- This piece closes the right side of a robot's shoulder and holds the second bearing of the tilting joint. Datum: the robot's upright axis; heights from the pedestal, x forward, distances to the right.
- It mates with the turntable on a plane 42.5 to the right, above a deck at height 256. Four M5 threads wait there at x −34 and 43, heights 270.5 and 281. The turntable is round, 108 in radius. Its top slopes from height 291 in the middle to 285 at the edge, which is then rounded by 28, and this piece completes its rim.
- Bearing: 140 outside, 16 wide, at x 30, height 395, from 43.5 to 59.5 to the right. Another bearing locates the joint, so this one must be free endways.
- A plastic cover closes the outside at 96, with three M4 screws at x 70, −35 and 64, heights 447, 299 and 297.
- An 18 mm harness enters from the turntable at x −25 to 32, heights 259 to 283, and climbs to the joint. A P-clip holds it, on an M5 screw at x 36, height 293. Its earth wire ends here, on an M4 screw at x −30, height 314.
- Worst load: 4 kN across the bearing.
- Workshop to booth temperatures vary by about 40 K. 1,500 are needed yearly.

The load is modest, but the piece must be a hollow shell with room for the harness. A gravity die casting in A356 with a sand core gives that with 6 mm side walls, and milling from two sides finishes it. It leaves 4.5 mm of the wall at the mating plane. The floor over the deck is 4.4 mm thick there, and only 3 mm at the cover. The two corners that complete the turntable's rim are solid, up to 28 mm thick, so the die must feed or chill them, or the metal round the dowel holes may be porous.

The bearing slides in a bore 17.5 deep, which leaves 0.5 behind it. Aluminium outgrows the steel ring by 140 × 11e-6 × 40 = 0.06 mm when warm, so the ring could creep. A groove 2 wide and 1.15 deep takes a 1.5 mm O-ring that holds it.

Four screws clamp the wall at the mating plane, which bosses thicken to 8 mm under their heads. They are not left to carry the 4 kN: an 8 mm dowel does, and a diamond pin 128 away stops the cheek turning about it. The force acts 124 above the two, which adds 4 × 124 / 128 = 3.9 kN up or down on each. The dowel takes both, 5.6 kN together, at 5,600 / 50 = 112 MPa in shear. Both holes are reamed in the set-up that bores the bearing seat, so the bearing lines up with the far side.

CAD program (build123d, mm):

```python
"""Shoulder cheek. The right cheek holds J2's second bearing, and leads the harness up to it.

J2 is the tilting joint. From the brief's datum x points forward, y to the left and z up, so this piece lies at negative y.
"""

import math
from functools import cache
from typing import NamedTuple
from build123d import *

J2_X, J2_Z = 30, 395
STOCK = 1.5  # on the faces of a casting that are machined
PRINT = 18  # a core runs this far into the die
DRAFT = math.tan(math.radians(1.5))
SEAM = 0.6  # gap between the deck and the foot of this piece, which stays as cast
LEAD_IN = 0.5  # chamfer on bores, spigots and shaft ends
LIGHT = 0.01
FLOAT = 0.5  # end play of the second bearing of a joint, whose gear locates it
PITCH = {3: 0.5, 4: 0.7, 5: 0.8, 6: 1, 8: 1.25}
CLEAR = {3: 3.4, 4: 4.5, 5: 5.5, 6: 6.6, 8: 9}
X = Vector(1, 0, 0)
Y = Vector(0, 1, 0)
LEFT, RIGHT = 1, -1


class Holes(NamedTuple):
    """Like holes that enter the metal at points, against way. A counterbore (diameter, height) stands on each point."""
    points: list
    way: Vector
    d: float
    depth: float
    kind: str = "drill"  # or "tap", "ream"
    through: bool = False
    counterbore: tuple = ()


class Bore(NamedTuple):
    """A machined round pocket whose mouth lies at a point and looks along way; a seat is H7 and has a lead-in."""
    at: Vector
    way: Vector
    d: float
    depth: float
    seat: bool = True
    start: float = 0  # diameter that is open already


class Clip(NamedTuple):
    """A rubber-lined P-clip: the hole of its screw, the way from there to its loop, its bore, and how far it stands above the hole."""
    tap: Holes
    toward: Vector
    bore: int
    lift: float = 0


def frame(origin, way, x=None):
    """A place whose z axis points along way."""
    return Location(Plane(origin, x_dir=x or (Y if abs(way.X) > 0.9 else X), z_dir=way))


def at_y(y, places):
    return [Vector(x, y, z) for x, z in places]


BEARING = {"6822": (110, 140, 16), "6812": (60, 78, 10), "6810": (50, 65, 7), "688": (8, 16, 5)}
SHOULDER_WALL = 6
TABLE_R, TABLE_LOW, TABLE_RIM, TABLE_TOP, TABLE_EDGE = 108, 200.5, 285, 291, 28  # the turntable's outline, whose rim this piece completes above the deck
CHEEK_IN, CHEEK_SEAM, DECK = 42.5, 96, 256
CHEEK = [(J2_X, J2_Z, 84), (-36, 226, 20), (34, 226, 20)]
CHEEK_TAPER = [(CHEEK_IN - STOCK, 0), (60, 1.8), (79, 5), (CHEEK_SEAM + STOCK, 9.8)]  # y, inset of the outline
CHEEK_SCREWS = {LEFT: [(-30, 421), (84, 357), (6, 266)], RIGHT: [(70, 447), (-35, 299), (64, 297)]}
J2_CENTRE = Vector(J2_X, 0, J2_Z)
J2_BEARING_Y = -43.5
CABLE_PORT = (-25, 32, DECK + 3, 283)  # between turntable and right cheek
CHEEK_TAPS = {hand: Holes(at_y(hand * CHEEK_SEAM, places), Y * hand, 4, 10, "tap", True) for hand, places in CHEEK_SCREWS.items()}
CHEEK_BOLT_AT, CHEEK_DOWEL_AT, CHEEK_FLANGE = [(x, z) for x in (-34, 43) for z in (270.5, 281)], [(-62, 271), (66, 271)], 8
CHEEK_BOLT_HOLES = Holes(at_y(-CHEEK_IN - CHEEK_FLANGE, CHEEK_BOLT_AT), -Y, CLEAR[5], CHEEK_FLANGE, through=True, counterbore=(10, STOCK))
CHEEK_DOWELS = {hand: Holes(at_y(-CHEEK_IN, CHEEK_DOWEL_AT), -Y * hand, 8, 10.5, "ream") for hand in (LEFT, RIGHT)}
J2_BEARING_BORE = Bore(J2_CENTRE - Y * CHEEK_IN, Y, BEARING["6822"][1] + LIGHT, BEARING["6822"][2] + FLOAT - J2_BEARING_Y - CHEEK_IN,
                       start=BEARING["6822"][1] - 8)
CREEP_RING_Y = J2_BEARING_Y - BEARING["6822"][2] / 2
CHEEK_CLIP = Clip(Holes([Vector(36, -56.5, 293)], -Y, 5, 9, "tap", False, (12, STOCK)), X.rotate(Axis.Y, 45), 17)
CHEEK_EARTH = Holes([Vector(-30, -54, 314)], -Y, 4, 7, "tap", False, (12, STOCK))
ORING_SEAT = (2, 1.15)


def side(y):
    """The x-z sketch plane at y."""
    return Plane.XZ.offset(-y)


def belt_line(circles, inset=0.0):
    """The closed line that runs round the circles, moved inward by inset."""
    circles = [(Vector(x, y), r - inset) for x, y, r in circles]
    runs = []
    for (a, ra), (b, rb) in zip(circles, circles[1:] + circles[:1]):
        out = (b - a).normalized().rotate(Axis.Z, -math.degrees(math.acos((ra - rb) / (b - a).length)))
        runs.append((a + out * ra, b + out * rb))
    edges = []
    for (p, q), (following, _) in zip(runs, runs[1:] + runs[:1]):
        edges += [Edge.make_line(p, q), Edge.make_tangent_arc(q, (q - p).normalized(), following)]
    return Wire(edges)


def box_outline(x0, x1, z0, z1, r):
    return [(x1 - r, z1 - r, r), (x0 + r, z1 - r, r), (x0 + r, z0 + r, r), (x1 - r, z0 + r, r)]


def tapered(circles, taper, inset=0.0, hand=LEFT):
    """An outline lofted across the robot through stations (y, inset), to the left or the right."""
    return Solid.make_loft([side(hand * y) * belt_line(circles, step + inset) for y, step in taper], len(taper) == 2)


def rounded_polygon(points):
    """A face through corners (u, v) or (u, v, radius)."""
    with BuildSketch() as sketch:
        Polygon(*[c[:2] for c in points], align=None)
        for c in points:
            if len(c) > 2:
                fillet(sketch.vertices().sort_by_distance((c[0], c[1], 0))[0], c[2])
    return sketch.face()


def prism(plane, points, low, high):
    """A rounded polygon on a plane, drawn out from low to high along its normal."""
    return Solid.extrude(plane.offset(low) * rounded_polygon(points), plane.z_dir * (high - low))


def block(x0, x1, y0, y1, z0, z1):
    return Solid.make_box(abs(x1 - x0), abs(y1 - y0), abs(z1 - z0), Plane((min(x0, x1), min(y0, y1), min(z0, z1))))


def rod(at, way, d, low, high, taper=0.0):
    """A round bar along way from low to high, measured from at; with a taper it is d across at high and grows toward low."""
    plane = Plane(Vector(at) + way * low, x_dir=Y if abs(way.X) > 0.9 else X, z_dir=way)
    return Solid.make_cone(d / 2 + taper * (high - low), d / 2, high - low, plane) if taper else Solid.make_cylinder(d / 2, high - low, plane)


def turned(profile, place=Location()):
    """A profile (radius, z) or (radius, z, fillet) revolved about z."""
    return place * Solid.revolve(Plane.XZ * rounded_polygon(profile), 360, Axis.Z)


def drill_depth(holes):
    """A blind thread is drilled three pitches deeper than it is tapped."""
    return holes.depth + (3 * PITCH[holes.d] if holes.kind == "tap" and not holes.through else 0)


def cutter(feature):
    """The room that a bore, or one hole of a pattern, leaves."""
    r, deep = feature.d / 2, feature.depth
    if isinstance(feature, Bore):
        mouth = [(r + LEAD_IN, 0.5), (r + LEAD_IN, 0), (r, -LEAD_IN)] if feature.seat else [(r, 0.5)]
        return turned([(0, 0.5), *mouth, (r, -deep), (0, -deep)])
    wide, high = feature.counterbore or (0, 0)
    mouth = [(0, high + 0.5), (wide / 2, high + 0.5), (wide / 2, 0), (r, 0)] if wide else [(0, 0.5), (r, 0.5)]
    if feature.kind == "tap" and not feature.through:
        core = r - PITCH[feature.d] / 2
        return turned([*mouth, (r, -deep), (core, -deep), (core, -drill_depth(feature)), (0, -drill_depth(feature))])
    deep += 0.5 * feature.through
    return turned([*mouth, (r, -deep), (0, -deep)])


def machine(*features):
    """Cuts bores and hole patterns into the part that is being built."""
    for feature in features:
        with Locations(*[frame(p, feature.way) for p in ([feature.at] if isinstance(feature, Bore) else feature.points)]):
            add(cutter(feature), mode=Mode.SUBTRACT)


class Casting(NamedTuple):
    """A casting before it is machined: its outside, the room that its sand cores leave (with their prints), and what stands in that room."""
    outside: Part
    room: Part
    bosses: list

    @property
    def core(self):
        return self.room.cut(*self.bosses) if self.bosses else self.room


def pour(casting):
    """Adds the raw casting to the part that is being built."""
    add(casting.outside)
    add(casting.core, mode=Mode.SUBTRACT)


def bosses_at(holes, d, length, rise=STOCK):
    """A boss behind each hole of a pattern."""
    return [rod(p, holes.way, d, -length, rise) for p in holes.points]


def turntable(wall=0.0):
    low = DECK - 1 if wall else TABLE_LOW - STOCK
    return turned([(0, low - 4 * (not wall)), (TABLE_R - wall, low), (TABLE_R - wall, TABLE_RIM - wall, TABLE_EDGE - wall), (0, TABLE_TOP - wall)])


def cheek(hand, wall=0.0):
    """A cheek of the shoulder up to its cover, or the room in it."""
    taper = [(y + (wall if k == 0 else PRINT * (k == 3) * bool(wall)), inset + 7 * (k == 3) * bool(wall)) for k, (y, inset) in enumerate(CHEEK_TAPER)]
    whole = tapered(CHEEK, taper, wall, hand)
    return whole & block(-200, 200, -200, 200, DECK + 4, 600) if wall else whole


def above_deck(y, lift):
    """All that lies beyond y and above the deck; the floor has draft."""
    hand, reach = math.copysign(1, y), 130 - abs(y)
    return prism(Plane.YZ, [(y, DECK + lift[0]), (hand * 130, DECK + lift[0] + lift[1] * reach * DRAFT), (hand * 130, 600), (y, 600)], -200, 200)


@cache
def shoulder_cheek_casting():
    wall, seam = SHOULDER_WALL, -CHEEK_SEAM - STOCK
    with BuildPart() as outside:
        add([turntable(), cheek(RIGHT)])
        add(above_deck(STOCK - CHEEK_IN, (SEAM, 1)), mode=Mode.INTERSECT)
        add(block(-200, 200, -200, seam, 0, 600), mode=Mode.SUBTRACT)
    with BuildPart() as room:
        add(cheek(RIGHT, wall))
        add(block(-200, 200, -200, 0, 0, DECK + 5), mode=Mode.SUBTRACT)
        # openings: the bearing's bore and the cable port
        add(rod(J2_CENTRE, Y, J2_BEARING_BORE.start, -70, PRINT - CHEEK_IN, DRAFT / 3))
        add(tapered(box_outline(CABLE_PORT[0], CABLE_PORT[1], CABLE_PORT[2] + 2.5, CABLE_PORT[3], 6), [(CHEEK_IN - PRINT, 1), (CHEEK_IN + 12, 0)],
                    hand=RIGHT))
    seat = rod(J2_CENTRE, -Y, 156, CHEEK_IN + 2, CHEEK_IN + J2_BEARING_BORE.depth) - rod(J2_CENTRE, -Y, J2_BEARING_BORE.start + 0.6, 0, 99)
    bosses = [seat, *bosses_at(CHEEK_TAPS[RIGHT], 11, CHEEK_TAPS[RIGHT].depth), *bosses_at(CHEEK_BOLT_HOLES, 14, 5),
              *bosses_at(CHEEK_DOWELS[RIGHT], 17, 14), *bosses_at(CHEEK_CLIP.tap, 11, 12), *bosses_at(CHEEK_EARTH, 11, 9)]
    return Casting(outside.part, room.part, bosses)


with BuildPart() as part:
    pour(shoulder_cheek_casting())
    add([block(-200, 200, -CHEEK_IN, 0, 0, 600), block(-200, 200, -200, -CHEEK_SEAM, 0, 600)], mode=Mode.SUBTRACT)
    machine(J2_BEARING_BORE, CHEEK_TAPS[RIGHT], CHEEK_BOLT_HOLES, CHEEK_DOWELS[RIGHT], CHEEK_CLIP.tap, CHEEK_EARTH)
    wide, deep = ORING_SEAT
    add(rod(J2_CENTRE + Y * CREEP_RING_Y, Y, BEARING["6822"][1] + 2 * deep, -wide / 2, wide / 2), mode=Mode.SUBTRACT)

result = part.part
```
